- Joins a push link to a sliding yoke in a lever tool, and gives two return springs their lower anchorage.
- Measured from the centreline: the link is 3 mm thick and lies in the middle, with a 5.03 mm eye. The yoke's two cheeks reach from 1.6 to 7.2 mm on each side, with 4.98 mm reamed bores.
- The springs pull upward at 13.8 mm on each side; their hooks are of 1.5 mm wire.
- Loads: 1,180 N from the link, 53 N from each spring.
- The link rocks a few degrees on each stroke, greased, a few hundred strokes a shift.
- 4,000 a year.

A standard 5 mm dowel would carry the link, but the spring hooks would slide along it. So I turn a pin with a groove for each hook, which saves separate spring posts on the yoke.

The pin is 5 mm across and pressed into the yoke's cheeks, so only the link moves on it. Link pressure is 1,180 / (5 x 3) = 79 MPa with a rocking motion. That calls for a hard, smooth surface: C45, hardened to 50 HRC and ground.

The grooves are 2 mm wide for the 1.5 mm wire and centred at 13.8 mm. They go down to 3.5 mm diameter, which is ample, as the pin carries only 53 N out there. The length of 35 mm leaves 2.7 mm outside each groove, so a hook can't slip off the end. Small chamfers lead the pin's ends into the bores. The length that grips the cheeks comes in behind a groove, though, and a square edge there, hard and 0.02 mm larger than the bores, would scrape them on the way through. So the inner edge of each groove has the same 0.3 mm chamfer as the ends.

The part in CadQuery (millimetres):

```python
"""Cross pin."""

import cadquery as cq

PIN_D = 5
CROSS_L = 35
SPRING_X = 13.8


def grooved_pin(d, length, groove_d, groove_w, groove_at):
    r, end, a, b = d / 2, length / 2, groove_at - groove_w / 2, groove_at + groove_w / 2
    # The groove's inner edge is chamfered like the ends, as it leads the gripping length into the bores
    half = [(r, a - 0.3), (r - 0.3, a), (groove_d / 2, a), (groove_d / 2, b), (r, b), (r, end - 0.3), (r - 0.3, end), (0, end)]
    outline = half + [(x, -z) for x, z in reversed(half)]
    return cq.Workplane("XZ").polyline(outline).close().revolve(360, (0, 0, 0), (0, 1, 0))


CROSS_PIN = (PIN_D, CROSS_L, 3.5, 2, SPRING_X)

result = grooved_pin(*CROSS_PIN)
```
